The beam of a gantry is an open aluminium channel, 96 high, held at points 1,750 mm apart. A head hanging in front twists it with 7.5 N m, and the needle, 221 mm below the beam's axis, may swing no more than 0.1 mm. This part stiffens the beam from behind. The beam's flat back has M5 threads every 260 mm from midway between the holding points to ±780, in rows 2 and 36 mm above the axis. The beam's brackets begin at ±850. A cable chain's tray lies level with the beam's top, 48 mm above the axis, its centreline 25.5 mm behind the back. Its M4 screws stand on that line at ±230 and ±690, and the chain's fixed end has two more at -730, on the left seen from the front, 10 mm to either side of the line. Two switches' screws at ±767 and leads at ±715, both 21.5 mm up, must stay accessible, a motor lead of 7 mm needs a way along, and the switches' junction box a seat with two M3 threads 84 mm apart. 40 a year.

A closed section resists twist far better than an open one. The channel has about 34,000 mm⁴ in torsion; a 60 x 60 x 4 tube has 4 x 3,136² x 4 / 224 = 700,000. Along the tube that leaves 0.03 mm of swing, against 0.8 mm without it. The 70 mm of channel between its last screws and each bracket add about 0.07 mm, so the limit is only just kept and has to be measured.

The tube is stock 6063-T6, sawn to 1,630 mm to fit between the brackets, then drilled and tapped in a jig. Its top is level with the beam's, so six M4 threads there carry the tray and the chain's fixed end.

Fourteen M5 screws hold the wall that lies on the beam. Opposite each is a 10 mm hole through which head and key pass. Holes of 6.2 mm right through reach the switches' screws, and 14 mm holes let their leads into the tube, which also serves as the duct. Two M3 threads on the rear wall take a junction box.

The model, in build123d:

```python
"""Backing tube, as it lies on the beam. x runs from midway between the holding points, to the right seen from the front;
y runs up from the beam's axis; z = 0 is the beam's back, and the tube lies behind it, at -z."""

from build123d import *

MODULE_W = 96
MODULE_H = 60
LAND_L = 100
ANCHOR_L = 50
SWITCH_TRIP = 2
SWITCH_Y = 21.5
SWITCH_LEAD = 52
SMALL_BUSH = 14
Y_START = 120
Y_POSE = 960
X_START = -919
X_TRAVEL = (-740 - X_START, 740 - X_START)
BRIDGE_Y = Y_START + Y_POSE - LAND_L / 2  # front of the beam
BEAM_BACK = BRIDGE_Y + MODULE_H
TUBE, TUBE_WALL, TUBE_ACCESS = 60, 4, 10  # behind the beam: it takes the head's twist, carries the chain's tray and holds the motor's and the switches' leads
TUBE_SCREWS, BRIDGE_BOX_X = [(260 * k, y) for k in range(-3, 4) for y in (2, 36)], -690
PLUG_BOX_SCREW = 42
X_CHAIN = (20, 46, 25, 40)
TRAY_T = 2
TRAY_PLAY = 0.5
CHAIN_SCREW = 10
X_TRAY = (-806, 824)
X_TRAY_HOLDS = (-690, -230, 230, 690)
X_CHAIN_START = -740
X_CHAIN_Y = BEAM_BACK + X_CHAIN[1] / 2 + TRAY_PLAY + TRAY_T
CLEAR = {3: 3.4, 4: 4.5, 5: 5.5, 6: 6.6, 8: 9}
PITCH = {3: 0.5, 4: 0.7, 5: 0.8, 6: 1, 8: 1.25, 12: 1.75}
TAP_DRILL = {3: 2.5, 4: 3.3, 5: 4.2, 6: 5, 8: 6.8, 12: 10.2}
COUNTERBORE = {3: (6.2, 3.5), 4: (7.5, 4.4), 5: (9.5, 5.5), 6: (11, 6.5), 8: (14, 8.5)}
UP = (0, 0, 1)
DOWN = (0, 0, -1)
BACK = (0, 1, 0)
BOTH = (-1, 1)
CUT = Mode.SUBTRACT


def at(point, way=UP, along=None):
    return Plane(origin=point, z_dir=way, x_dir=along).location


def spots(points, way=UP, along=None):
    return [at(p, way, along) for p in points]


def span(size, middle=0):
    return middle - size / 2, middle + size / 2


def slab(x, y, z, mode=Mode.ADD):
    with Locations((min(x), min(y), min(z))):
        Box(abs(x[1] - x[0]), abs(y[1] - y[0]), abs(z[1] - z[0]), align=Align.MIN, mode=mode)


def pegs(points, way, d, length, mode=Mode.ADD):
    with Locations(*spots(points, way)):
        Cylinder(d / 2, length, align=(Align.CENTER, Align.CENTER, Align.MIN), mode=mode)


def drill(points, way, d, depth):
    """Holes into the face that looks along way."""
    pegs(points, -Vector(way), d, depth, CUT)


def tap(points, way, m, depth, blind=False):
    drill(points, way, m, depth)
    if blind:
        drill(points, way, TAP_DRILL[m], depth + 3 * PITCH[m])


def switches_x(travel):
    return [x + s * (SWITCH_TRIP + ANCHOR_L / 2) for x, s in zip(travel, BOTH)]


def bushes_x(travel):
    return [x - s * SWITCH_LEAD for x, s in zip(switches_x(travel), BOTH)]


TUBE_Y = (MODULE_W - TUBE) / 2

top, chain = MODULE_W / 2, BEAM_BACK - X_CHAIN_Y
with BuildPart() as tube:
    slab(X_TRAY, span(TUBE, TUBE_Y), (-TUBE, 0))
    slab(X_TRAY, span(TUBE - 2 * TUBE_WALL, TUBE_Y), (TUBE_WALL - TUBE, -TUBE_WALL), CUT)
    drill([(x, y, 0) for x, y in TUBE_SCREWS], UP, CLEAR[5], TUBE_WALL)
    drill([(x, y, -TUBE) for x, y in TUBE_SCREWS], DOWN, TUBE_ACCESS, TUBE_WALL)
    drill([(X_START + x, SWITCH_Y, 0) for x in switches_x(X_TRAVEL)], UP, COUNTERBORE[3][0], TUBE)  # the way to the switches' screws
    drill([(X_START + x, SWITCH_Y, 0) for x in bushes_x(X_TRAVEL)], UP, SMALL_BUSH, TUBE_WALL)
    tap([(x, top, chain) for x in X_TRAY_HOLDS] + [(X_CHAIN_START + CHAIN_SCREW, top, chain + s * CHAIN_SCREW) for s in BOTH], BACK, 4, TUBE_WALL)
    tap([(BRIDGE_BOX_X + s * PLUG_BOX_SCREW, TUBE_Y, -TUBE) for s in BOTH], DOWN, 3, TUBE_WALL)

result = tube.part
```
